Each powered digit needs a body that holds its motor and carries two fixed linkage pins. From the knuckle's centre (x to the wrist, y across, z up), the 3 mm pins lie along y at x 0.6, z 23.5 and x 1.2, z 47.0; the links run at negative y. The motor is 22.8 × 12.2 × 28.5 mm over its boss, with tabs 32.2 mm long from z 39.5 to 41.5. Its upright shaft is at (47.3, 2.5), 6 mm from the case's rear, and its boss ends at z 50. It runs warm. Its lead leaves the case's rear at z 29.5, with a plug that must pass out toward the wrist. The seat below begins past x 4; its plane passes z 20.4 at x 0 and falls 4° to the wrist. Along it come M3 screws at (11.3, −1.5) and (46, 2.5), and a 10 × 13.4 mm key at (23, 2.5). A toe under the crank, 6.4 to 9 mm from the shaft and at z 48.7, must be stopped 9° from +x. The drive rod pulls with up to 63 N. Neighbours stand 24 mm apart; 100 are made a year.

The motor's warmth points to PETG, and the pocket, sloping foot and upright in one piece to filament printing. The body is 17 mm wide, which leaves 7 mm of the 24 mm lane for a cover and clearance.

The pocket opens at the side, so the motor slides in with its boss passing through a slot in the roof. A screw from below draws the front tab up. The part is printed on its far wall with the pocket upward, so the layers lie along the upright that the linkage pulls on. That upright is 4.7 mm thick and runs into the nose as a web. A 0.4 mm boss round each pin keeps the moving links off its face.

Between the foot and the motor pocket only 4.1 mm remain at the rear screw, so its insert is 4 mm long; the front one can be 6 mm. The rest is hollowed from below. The crank's stop is a solid lug on the roof.

The part in build123d (millimetres):

```python
"""Servo housing, about the knuckle's centre. The servo slides in from negative y; the nose carries the upright with the two linkage pins."""

import math
from build123d import *

PITCH = 23.5                    # between the holes of a bar
BAR_W = 6.6
BAR_T = 4.7
EDGE = 0.3                      # chamfer on printed edges
THRUST_D, THRUST_T = 5.8, 0.4   # boss round each pin, on which a moving link runs
NEAR = THRUST_T / 2             # y of the upright's face toward the links
FACE = NEAR + BAR_T             # y of its other face
PIVOT_D = 3.03                  # reamed H7 in upright and links, and greased: 0.03 to 0.065 of play
BALL_HOLE = 3.1                 # reamed, for the M3 screw of a pivot ball
MCP_UPRIGHT = 88.5              # fixed upright of the knuckle's stage, degrees from +x
OPEN = 19                       # fixed to moving upright with the finger straight; at 17.6 the bars meet
DRIVE_LUG = (14, -30)           # radius, and angle from the bar
MCP_RANGE = 60
SERVO_L, SERVO_W, SERVO_H = 22.8, 12.2, 28.5
SERVO_REAR, BOSS_D, BOSS_H, GEAR_BUMP = 6, 11.8, 5.5, 1.5
TAB_SPAN, TAB_HOLES, TAB_Z, TAB_T = 32.2, 27.8, -10.5, 2
SERVO_MID = SERVO_REAR - SERVO_L / 2
LEAD_EXIT = -20.5
CRANK_R = 10
CRANK_TOP = 9.3
TOE_ANGLES = (155, 182)
TOE_RADII = (6.4, 9)
BALL_RISE = 2.8
ROD = (48.5, 2.15, 3.2)
SHAFT = (47.3, 2.5, 50)
TILT = 4                        # the plate, and with it a housing's foot, slopes down to the wrist
FOOT = Pos(0, 0, 20.4) * Rot(0, TILT, 0)
BASE, TOP = 15, 47.5            # before the foot is cut
HOUSING_FRONT, HOUSING_REAR, HOUSING_NEAR, HOUSING_FAR = 14, 63.5, -6, 11
BROW = (38.5, 20)               # the front slope: its foot's z, its top's x
NOSE_TOP, NOSE_TIP = 25.8, 5.2
HUMP = (22, 28, 37.5, 50.3)     # front, ridge, rear, top
STOP = (14.5, -2.8, 0.8)        # the crank's stop on the roof, from the shaft: rear, near side, top
FIT = 0.2                       # between printed faces that slide together
COVER_SCREWS = [(23.5, 31), (57.3, 23.6)]
COVER_BOSS, COVER_SEAT = (4.8, 5), 9
SERVO_SCREW = (SHAFT[0] + SERVO_MID - TAB_HOLES / 2, SHAFT[1], SHAFT[2] + TAB_Z)     # through the front tab
MOUNTS = [(11.3, -1.5, 3), (46, 2.5, 4.4)]      # screws from below, on the foot: x, y and grip; the rear one ends 0.6 under the servo
MOUNT_INSERTS = (6, 4)                  # their lengths; the front one shows in the nose
KEY = (23, 2.5, 10, 13.4, 1.5)          # locating key, on the foot: x, y, length, width, height
LEAD_Z = 33.5
LEAD_SLOT = (11.4, 5)           # lets a servo's plug through
INSERT_D = 4
PILOT_D = 1.9
PEDESTAL_X = (4.5, 63.6)
UP = (Align.CENTER, Align.CENTER, Align.MIN)
DOWN = (Align.CENTER, Align.CENTER, Align.MAX)
SIDE = Location(Plane.XZ)


def polar(radius, angle):
    return Vector(radius, 0).rotate(Axis.Z, angle)


def bearing(v):
    return math.degrees(math.atan2(v.Y, v.X))


def corner_angle(a, b, opposite):
    """The angle between sides a and b of a triangle."""
    return math.degrees(math.acos((a * a + b * b - opposite * opposite) / (2 * a * b)))


def knuckle_rocker(flex):
    """Pivot and direction of the drive rocker, in side view."""
    return polar(2 * PITCH, MCP_UPRIGHT), MCP_UPRIGHT + OPEN + flex


def front_ball(flex):
    pivot, direction = knuckle_rocker(flex)
    lug = pivot + polar(DRIVE_LUG[0], direction + DRIVE_LUG[1])
    return Vector(lug.X, -FACE - BALL_RISE, lug.Y)


def crank_angle(flex):
    """Direction of the crank, seen from above, at that flexion of the knuckle."""
    reach = front_ball(flex) - Vector(SHAFT) - Vector(0, 0, CRANK_TOP + BALL_RISE)
    plan = math.sqrt(Vector(ROD).length ** 2 - reach.Z ** 2)
    return bearing(reach) % 360 + corner_angle(CRANK_R, math.hypot(reach.X, reach.Y), plan)


def rounded(points, radius=BAR_W / 2):
    """The outline round circles at two points, or at the corners of a polygon."""
    with BuildSketch() as outline:
        if len(points) == 2:
            a, b = map(Vector, points)
            with Locations((a + b) / 2):
                SlotCenterToCenter((b - a).length, 2 * radius, rotation=bearing(b - a))
        else:
            Polygon(*points, align=None)
            offset(amount=radius)
    return outline.sketch


def pivot_mouths(part, facing=(0, 0, 1)):
    """Of each pivot hole the rim that faces so, where its screw enters. It takes a lead-in; the other rim stays square, and bears."""
    facing = Vector(facing)
    rims = [rim for rim in part.edges().filter_by(GeomType.CIRCLE) if round(2 * rim.radius, 2) in (PIVOT_D, BALL_HOLE) and abs(rim.normal().dot(facing)) > 0.99]
    return [rim for rim in rims if any((rim.arc_center - other.arc_center).normalized().dot(facing) > 0.9999 for other in rims if other.arc_center != rim.arc_center)]


def thrust_boss():
    with BuildPart() as boss:
        Cone(THRUST_D / 2, THRUST_D / 2 - THRUST_T, THRUST_T, align=UP)
    return boss.part


def upright(centre, angle):
    return [centre + polar(k * PITCH, angle) for k in (1, 2)]


def servo_window(play):
    """The servo's side view with its tabs."""
    x, z = SHAFT[0] + SERVO_MID, SHAFT[2]
    with BuildSketch() as window:
        with Locations((x, z - SERVO_H - play)):
            Rectangle(SERVO_L + 2 * play, SERVO_H - BOSS_H + GEAR_BUMP + 2 * play, align=(Align.CENTER, Align.MIN))
        with Locations((x, z + TAB_Z + (TAB_T - FIT) / 2)):
            Rectangle(TAB_SPAN + 2 * play, TAB_T + 2 * play - FIT)
    return window.sketch


def across(y):
    """A sketch plane at that y, with x to the wrist and z up; it extrudes toward negative y."""
    return Plane.XZ.offset(-y)


def lead_slot():
    with BuildSketch() as slot:
        SlotOverall(*LEAD_SLOT)
    return slot.sketch


width = HOUSING_FAR - HOUSING_NEAR
low, high = upright(Vector(), MCP_UPRIGHT)
pocket_floor = SHAFT[1] + SERVO_W / 2 + FIT
with BuildPart() as housing:
    with BuildSketch(across(HOUSING_FAR)):
        Polygon((HOUSING_FRONT, BASE), (HOUSING_REAR, BASE), (HOUSING_REAR, TOP - 1.5), (HOUSING_REAR - 1.5, TOP), (BROW[1], TOP), (HOUSING_FRONT, BROW[0]), align=None)
    extrude(amount=width)
    fillet([edge for edge in housing.faces().sort_by(Axis.Y)[-1].edges() if edge.center().Z > BASE], 1.2)
    for front, z, inset in ((HUMP[0], TOP, 0), (HUMP[1], HUMP[3], 0.7)):
        with BuildSketch(Plane.XY.offset(z)):
            with Locations(((front + HUMP[2] - inset) / 2, SHAFT[1] - 0.4)):
                RectangleRounded(HUMP[2] - inset - front, 15 - 2 * inset, 3 - inset)
    loft()
    with BuildSketch(Plane.XY.offset(TOP)):
        add(rounded([(HUMP[2], SHAFT[1]), SHAFT[:2]], 6.8))
        with Locations(SHAFT[:2]):
            Circle(7.2)
        with Locations((SHAFT[0], SHAFT[1] - 4)):
            Rectangle(60, 20, align=(Align.CENTER, Align.MIN), mode=Mode.INTERSECT)
    extrude(amount=0.8)
    # the stop for the crank's toe
    for z, slope in ((TOP, 0), (SHAFT[2] + STOP[2], 3)):
        with BuildSketch(Plane((*SHAFT[:2], z))):
            face = polar(1, crank_angle(MCP_RANGE) + TOE_ANGLES[0])
            Polygon(face * (TOE_RADII[0] + 0.1), (TOE_RADII[0] + 0.1, STOP[1]), (STOP[0] - slope, STOP[1]), face * ((STOP[0] - slope) / face.X), align=None)
    loft()
    with BuildSketch(Plane.XY.offset(BASE)):
        Polygon((HOUSING_FRONT, HOUSING_NEAR), (HOUSING_FRONT, 7), (NOSE_TIP, 5.5), (NOSE_TIP, -1), (11, HOUSING_NEAR), align=None)
    extrude(amount=NOSE_TOP - BASE)
    with BuildSketch(across(FACE)):
        add(rounded([low, high]))
        Polygon(low + polar(BAR_W / 2 - 0.1, 290), (PEDESTAL_X[0], BASE + 4.7), (HOUSING_FRONT + 1, BASE + 4.7), (HOUSING_FRONT + 1, NOSE_TOP + 3),
                high + polar(BAR_W / 2, 30), high, low, align=None)
    extrude(amount=BAR_T)
    with Locations(FOOT * Pos(PEDESTAL_X[0] - 1.5, 0)):
        Box(HOUSING_REAR, 2 * width, BASE, align=(Align.MIN, Align.CENTER, Align.MAX), mode=Mode.SUBTRACT)
    with Locations(*[SIDE * Pos(spot.X, spot.Y, -NEAR) for spot in (low, high)]):
        add(thrust_boss())
        Hole(PIVOT_D / 2)
    chamfer(pivot_mouths(housing, (0, -1, 0)), EDGE)
    # servo pocket with its lead-in, room for the lead under the rear tab's shelf, and the slot for the servo's boss
    extrude(across(HOUSING_NEAR) * servo_window(FIT + EDGE), amount=-EDGE, taper=45, mode=Mode.SUBTRACT)
    with BuildSketch(across(pocket_floor)):
        add(servo_window(FIT))
        with Locations((SHAFT[0] + SERVO_REAR, SHAFT[2] + LEAD_EXIT - 2.3)):
            Rectangle(6.2, 10, align=Align.MIN)
    extrude(amount=width, mode=Mode.SUBTRACT)
    with BuildSketch(Plane.XY.offset(TOP - 3)):
        add(rounded([SHAFT[:2], (SHAFT[0], HOUSING_NEAR - 2)], BOSS_D / 2 + FIT))
    extrude(amount=6, mode=Mode.SUBTRACT)
    extrude(Plane((HOUSING_REAR, SHAFT[1], LEAD_Z), (0, 0, 1), (-1, 0, 0)) * lead_slot(), amount=4.5, mode=Mode.SUBTRACT)
    # a screw, reached from below, draws the servo's front tab against the roof
    with Locations(SERVO_SCREW):
        Cylinder(2.4, SERVO_H, align=DOWN, mode=Mode.SUBTRACT)
        Cylinder(PILOT_D / 2, TAB_T + 5.1, align=UP, mode=Mode.SUBTRACT)
    # hollow from below, with a socket for the plate's key
    front, wall, floor = KEY[0] - KEY[2] / 2, SHAFT[0] + SERVO_MID - SERVO_L / 2 - FIT, SHAFT[2] - SERVO_H - FIT
    with Locations(FOOT * Pos(KEY[:2])):
        Box(KEY[2] + FIT, KEY[3] + FIT, 3, align=UP, mode=Mode.SUBTRACT)
    with BuildSketch(across(KEY[1] + (KEY[3] + FIT) / 2)):
        Polygon((front, floor), (wall, floor), (wall, SERVO_SCREW[2] - FIT), (24, SERVO_SCREW[2] - FIT),
                (24, TOP - 1.8), (BROW[1] + 1.1, TOP - 1.8), (HOUSING_FRONT + 1.9, BROW[0] - 0.6), (HOUSING_FRONT + 1.9, NOSE_TOP + 4), (front, NOSE_TOP), align=None)
        for start, end in ((wall, MOUNTS[1][0] - INSERT_D), (MOUNTS[1][0] + INSERT_D + 0.3, HOUSING_REAR - 2)):
            Polygon((start, BASE), (end, BASE), (end, floor), (start, floor), align=None)
        with Locations(*COVER_SCREWS):
            Circle(COVER_BOSS[0] / 2 + 1.6, mode=Mode.SUBTRACT)
    extrude(amount=KEY[3] + FIT, mode=Mode.SUBTRACT)
    # cover screws from the far side; sockets for the cover's bosses
    with Locations(*[Pos(x, HOUSING_FAR, z) * Rot(-90, 0, 0) for x, z in COVER_SCREWS]):
        CounterBoreHole(1.25, 2.3, HOUSING_FAR - COVER_SEAT, width)
    with BuildSketch(across(HOUSING_NEAR + COVER_BOSS[1])):
        with Locations(*COVER_SCREWS):
            Circle(COVER_BOSS[0] / 2 + 0.15)
    extrude(amount=COVER_BOSS[1], mode=Mode.SUBTRACT)
    # two inserts from below
    with Locations(*[FOOT * Pos(x, y) for x, y, _ in MOUNTS]):
        Hole(INSERT_D / 2, max(MOUNT_INSERTS) + 0.5)

result = housing.part
```
